- What it does: carries the lower jaw, the pivot pin and one handle of adjustable pipe pliers.
- Datum: pin centre, tool shut, x to the back, y up.
- It crosses the other arm through a 6.8 mm window between two cheeks. Their front edges lie at x = -10, their back edges at about x = 11 beside the pin. At assembly each cheek can spring out 0.6 mm.
- Pin: 8.04 mm h6, to sit fast and square in this arm, carrying 1.9 kN.
- The upper jaw's tip is at (-42.8, 14.3), its face at -9°. The tips must touch first.
- The arm slides down 33 mm with the pin. Over the first 22 mm, opening must stop against the cheeks at 70°; closing must always stop before the handles touch.
- The other handle starts at (18.2, -84.3) and runs at -61.5°.
- This arm's handle starts at (48.3, -65.7) and gets two moulded PVC coats, 1.1 mm each.
- Hand load: 300 N, 170 mm from the pin.
- 100,000 a year, for damp places.

Everything here follows from the 6.8 mm window. The neck that runs in it is ground to 6.6 mm, and the parts that must stop against the cheeks are thicker.

The jaw's toothed pad is 7.8 mm, so its heel catches each cheek by 0.5 mm and ends the opening. That is also as far as I spring the cheeks when the jaw goes through. Behind the neck, a shoulder at x = 13.6 steps up to an 8.6 mm shank. It clears the cheeks in the shut position and meets their edges further down, before the handles touch.

The jaw face runs at -12°, 3° steeper than the upper one, so the tips meet first.

A forging in 42CrMo4 at 50 HRC gives these thicknesses in one piece. The 8 mm hole is ground to H6 after hardening, for a fit 0.02 to 0.04 mm tight, and chamfered 0.3 mm to lead the pin in. Against damp, the arm is phosphated with its hole plugged, and oiled once the handle is coated. The handle's two PVC coats are parts of their own, moulded over this one, so the model ends at the steel. Hollows 0.6 mm deep in both faces of the handle key the first coat.

The part in FreeCAD (millimetres):

```python
"""Inner arm."""

import FreeCAD as App
import Part
from FreeCAD import Vector
from math import degrees, hypot, radians, sin, sqrt, tan

DRAFT = 6
EDGE_R = 1.2
JAW_EDGE_R = 0.8
FAR = 150  # past the ends of a cut
WEB_T = 6
NECK_T = 6.6
PAD_T = 7.8
SHANK_T = 8.6
RIM_T = 13.2
HOLE_D = 8
CHAMFER = 0.3
SHOULDER, SHOULDER_ANGLE, SHOULDER_ROOT_R = (13.6, -2.6, 5), 45, 0.4
INNER_ANGLE = -59.5
INNER_AT = App.Placement(Vector(48.3, -65.7, 0), App.Rotation(Vector(0, 0, 1), INNER_ANGLE))
INNER_HANDLE = (128.5, 9.6, 6.4)
END_T, END_R, NOSE = 7, 2.9, 1.9  # the nose is so many half widths long
KEYS, KEY_L, KEY_W, KEY_DEPTH = (22, 75), 16, 3, 0.6  # the undercoat is keyed into hollows in both faces of the steel
TIPS, LOWER_ANGLE = (-42.8, 14.3), -12
LOWER_AT = App.Placement(Vector(*TIPS, 0), App.Rotation(Vector(0, 0, 1), LOWER_ANGLE)) * App.Placement(
    Vector(0, 0, 0), App.Rotation(Vector(1, 0, 0), 180))
JAW = [(0, -1.2, 1.5), (0, 3.2, 2), (13.4, 14.2, 46)]
LOWER_ROOT = [(46, 16, 4), (46, -1.2, 1.5)]
PAD_R = 5
LOWER_PAD = [(-5, -5, 0), (26.4, -5, 0), (26.4, 6.6, 1.5), (-5, 18, 0)]
FINE_TEETH, FINE_PITCH, FINE_DEPTH = 5, 1, 0.4
LONG_SLOPE, SHORT_SLOPE = (5, 2, 0.6), (3, 1.7, 0.9)  # teeth, pitch, rise
LONG_ROOT, SHORT_ROOT = (0.8, 1.2), (0.3, 1)  # from each crest to the next root
LOWER_THROAT = [(36, 0, 3), (41, -4, 0), (41, -60, 0), (-3, -60, 0)]
UPRIGHT = App.Placement(Vector(0, 0, 0), App.Rotation(Vector(1, 1, 1), 120))  # turns X, Y into Y, Z


def on(place, x, y, radius=0):
    """A corner given in the frame of a handle."""
    point = place.multVec(Vector(x, y, 0))
    return point.x, point.y, radius


INNER_HALF = INNER_HANDLE[1] / 2
NECK = [(-8.5, 8, 2.5), (-8.5, -8.6, 2.5), (0, -12.6, 40), (16.3, -24.2, 25), on(INNER_AT, -5, -INNER_HALF, 100),
        on(INNER_AT, 5, -INNER_HALF), on(INNER_AT, 5, INNER_HALF), on(INNER_AT, -5, INNER_HALF, 100),
        (9.3, 9, 5.5)]  # its front and top lie between the cheeks


def arc(centre, start, end):
    """The shorter arc from start to end."""
    middle = (start + end - centre * 2).normalize()
    return Part.Arc(start, centre + middle * (start - centre).Length, end).toShape()


def outline(corners):
    """The edges round a list of corners, in order: a line to each corner, then its arc if it has a radius."""
    points = [Vector(x, y, 0) for x, y, _ in corners]
    count = len(points)
    bends = []
    for i, point in enumerate(points):
        radius = corners[i][2]
        if not radius:
            bends.append((point, point, None))
            continue
        back = (points[i - 1] - point).normalize()
        ahead = (points[(i + 1) % count] - point).normalize()
        half = back.getAngle(ahead) / 2
        run = radius / tan(half)
        centre = point + (back + ahead).normalize() * (radius / sin(half))
        bends.append((point + back * run, point + ahead * run, centre))
    edges = []
    for i, (start, end, centre) in enumerate(bends):
        edges.append(Part.makeLine(bends[i - 1][1], start))
        if centre is not None:
            edges.append(arc(centre, start, end))
    return edges


def face(edges):
    return Part.Face(Part.Wire(edges))


def edges_at(shape, z):
    """The edges that lie level at a height."""
    return [edge for edge in shape.Edges if abs(edge.CenterOfMass.z - z) < 1e-6]


def drafted(edges, height, draft):
    """A solid that rises from an outline and narrows by the draft."""
    count = len(edges)
    inset = height * tan(radians(draft))
    feet = [edge.valueAt(edge.FirstParameter) for edge in edges]
    turn = sum(feet[i - 1].cross(foot).z for i, foot in enumerate(feet))
    axis = Vector(0, 0, 1 if turn > 0 else -1)
    tops = []
    for i, edge in enumerate(edges):
        last = edges[i - 1]
        before = axis.cross(last.tangentAt(last.LastParameter))
        after = axis.cross(edge.tangentAt(edge.FirstParameter))
        shift = (before + after) * (inset / (1 + before.dot(after)))
        tops.append(feet[i] + shift + Vector(0, 0, height))

    sides, rim = [], []
    for i, edge in enumerate(edges):
        after = (i + 1) % count
        if isinstance(edge.Curve, Part.Circle):
            circle = edge.Curve
            angle = degrees(edge.LastParameter - edge.FirstParameter)
            sides += Part.makeLine(feet[i], tops[i]).revolve(circle.Center, circle.Axis, angle).Faces
            rim += Part.Vertex(tops[i]).revolve(circle.Center, circle.Axis, angle).Edges
        else:
            sides.append(Part.Face(Part.makePolygon([feet[i], feet[after], tops[after], tops[i], feet[i]])))
            rim.append(Part.makeLine(tops[i], tops[after]))
    return Part.makeSolid(Part.makeShell([face(edges)] + sides + [face(rim)]))


def mirrored(shape):
    return shape.mirror(Vector(0, 0, 0), Vector(0, 0, 1))


def forged(edges, thickness, edge_r=0):
    """An outline as both dies form it: drafted from the parting, with round edges."""
    half = drafted(edges, thickness / 2, DRAFT)
    if edge_r:
        half = half.makeFillet(edge_r, edges_at(half, thickness / 2))
    return half.fuse(mirrored(half))


def flank(width, thickness, radius):
    """The corners on the -X side of a section."""
    top = width / 2 - thickness / 2 * tan(radians(DRAFT))
    return [(-top, thickness / 2, radius), (-width / 2, 0, 0), (-top, -thickness / 2, radius)]


def section(width, thickness, radius):
    half = flank(width, thickness, radius)
    wire = Part.Wire(outline(half + [(-x, -y, r) for x, y, r in half]))
    return wire.transformed(UPRIGHT.toMatrix())


def handle(sizes):
    """The steel of a handle. Its +Y edge is straight."""
    length, mouth_w, end_w = sizes
    end_x, end_y = length - NOSE * end_w / 2, (mouth_w - end_w) / 2
    stretch = App.Matrix()
    stretch.scale(NOSE, 1, 1)
    nose = (
        face(outline([(0, END_T / 2, 0)] + flank(end_w, END_T, END_R) + [(0, -END_T / 2, 0)]))
        .transformed(UPRIGHT.toMatrix())
        .revolve(Vector(0, 0, 0), Vector(0, 0, 1), 180)
        .transformGeometry(stretch)
        .translated(Vector(end_x, end_y, 0))
    )
    shank = Part.makeLoft([
        section(mouth_w, SHANK_T, EDGE_R),
        section(end_w, END_T, END_R).translated(Vector(end_x, end_y, 0)),
    ], True)
    return shank.fuse(nose)


def on_face(sizes, x):
    """The middle of a handle's upper face, at x from the handle's start."""
    length, mouth_w, end_w = sizes
    share = x / (length - NOSE * end_w / 2)
    return x, share * (mouth_w - end_w) / 2, (SHANK_T + share * (END_T - SHANK_T)) / 2


def slot(length, width):
    r, run = width / 2, (length - width) / 2
    a, b, c, d = Vector(-run, -r, 0), Vector(run, -r, 0), Vector(run, r, 0), Vector(-run, r, 0)
    return [
        Part.makeLine(a, b),
        Part.Arc(b, Vector(run + r, 0, 0), c).toShape(),
        Part.makeLine(c, d),
        Part.Arc(d, Vector(-run - r, 0, 0), a).toShape(),
    ]


def steel(sizes):
    """A handle as forged, with its keys."""
    body = handle(sizes)
    key = drafted(slot(KEY_L, KEY_W), 2 * KEY_DEPTH, -2 * DRAFT)
    for key_x in KEYS:
        x, y, z = on_face(sizes, key_x)
        body = body.cut(key.translated(Vector(x, y, z - KEY_DEPTH)))
        body = body.cut(mirrored(key).translated(Vector(x, y, KEY_DEPTH - z)))
    return body


def jaw(root, corners):
    """A jaw: a thin web with a raised pad, ground to its thickness."""
    edges = outline(JAW + root)
    web = forged(edges, WEB_T, JAW_EDGE_R)

    # the pad's sloping end meets the long arc of the jaw in a round of PAD_R
    back = edges[5]
    back_centre, back_r = back.Curve.Center, back.Curve.Radius
    start = back.valueAt(back.FirstParameter)
    low, high = Vector(*corners[2][:2], 0), Vector(*corners[3][:2], 0)
    along = (high - low).normalize()
    inward = Vector(0, 0, 1).cross(along)
    offset = low + inward * PAD_R - back_centre
    reach = offset.dot(along)
    run = sqrt(reach ** 2 - offset.dot(offset) + (back_r - PAD_R) ** 2) - reach
    centre = back_centre + offset + along * run
    on_back = back_centre + (centre - back_centre).normalize() * back_r
    on_slope = centre - inward * PAD_R

    pad = outline(JAW[:2] + [(start.x, start.y, 0), (on_slope.x, on_slope.y, 0), corners[2],
                             (corners[1][0], JAW[0][1], 0)])
    pad[5:6] = [arc(back_centre, start, on_back), arc(centre, on_back, on_slope)]
    return web.fuse(forged(pad, PAD_T))


def mouth():
    """What the broach takes from the lower jaw."""
    def coarse(teeth, pitch, rise, root):
        return [point for i in range(teeth) for point in ((i * pitch, i * rise), (i * pitch + root[0], i * rise + root[1]))]

    def fine(start):
        return [(start + i * FINE_PITCH / 2, FINE_DEPTH / 2 * (-1) ** (i + 1)) for i in range(1, 2 * FINE_TEETH)]

    count, pitch, rise = SHORT_SLOPE
    tip, length = FINE_TEETH * FINE_PITCH, LONG_SLOPE[0] * LONG_SLOPE[1] + count * pitch
    short = coarse(*SHORT_SLOPE, SHORT_ROOT) + [(count * pitch, count * rise)]
    recess = short + [(length - x, y) for x, y in coarse(*LONG_SLOPE, LONG_ROOT)[::-1]]
    teeth = [(-3, 0), (0, 0)] + fine(0) + [(tip + x, y) for x, y in recess] + fine(tip + length) + [(2 * tip + length, 0)]
    return outline([(x, y, 0) for x, y in teeth] + LOWER_THROAT)


def inner_forging():
    past_neck = Part.makeBox(FAR, FAR, FAR, Vector(0, -FAR / 2, -FAR / 2)).transformed(INNER_AT.toMatrix())
    return (
        forged(outline(NECK), SHANK_T, EDGE_R)
        .cut(past_neck)
        .fuse(steel(INNER_HANDLE).transformed(INNER_AT.toMatrix()))
        .fuse(jaw(LOWER_ROOT, LOWER_PAD).transformed(LOWER_AT.toMatrix()))
    )


x, y, _ = SHOULDER
front = NECK[0][0] - EDGE_R
neck = outline([(front, FAR, 0), (front, -FAR, 0), (x, -FAR, 0), SHOULDER, (x + FAR, y - FAR * tan(radians(SHOULDER_ANGLE)), 0), (x + FAR, FAR, 0)])
relief = face(neck).extrude(Vector(0, 0, RIM_T))
relief = relief.makeFillet(SHOULDER_ROOT_R, edges_at(relief, 0))
broach = (
    face(mouth())
    .extrude(Vector(0, 0, 2 * RIM_T))
    .translated(Vector(0, 0, -RIM_T))
    .transformed(LOWER_AT.toMatrix())
)
arm = (
    inner_forging()
    .cut(relief.translated(Vector(0, 0, NECK_T / 2)))  # ground neck
    .cut(mirrored(relief).translated(Vector(0, 0, -NECK_T / 2)))
    .cut(broach)
    .cut(Part.makeCylinder(HOLE_D / 2, 2 * RIM_T, Vector(0, 0, -RIM_T)))
    .removeSplitter()
)
rims = [edge for edge in arm.Edges
        if edge.Length > HOLE_D and hypot(edge.CenterOfMass.x, edge.CenterOfMass.y) < 1]  # the rims of the hole
arm = arm.makeChamfer(CHAMFER, rims)

result = arm
Part.show(result)
```
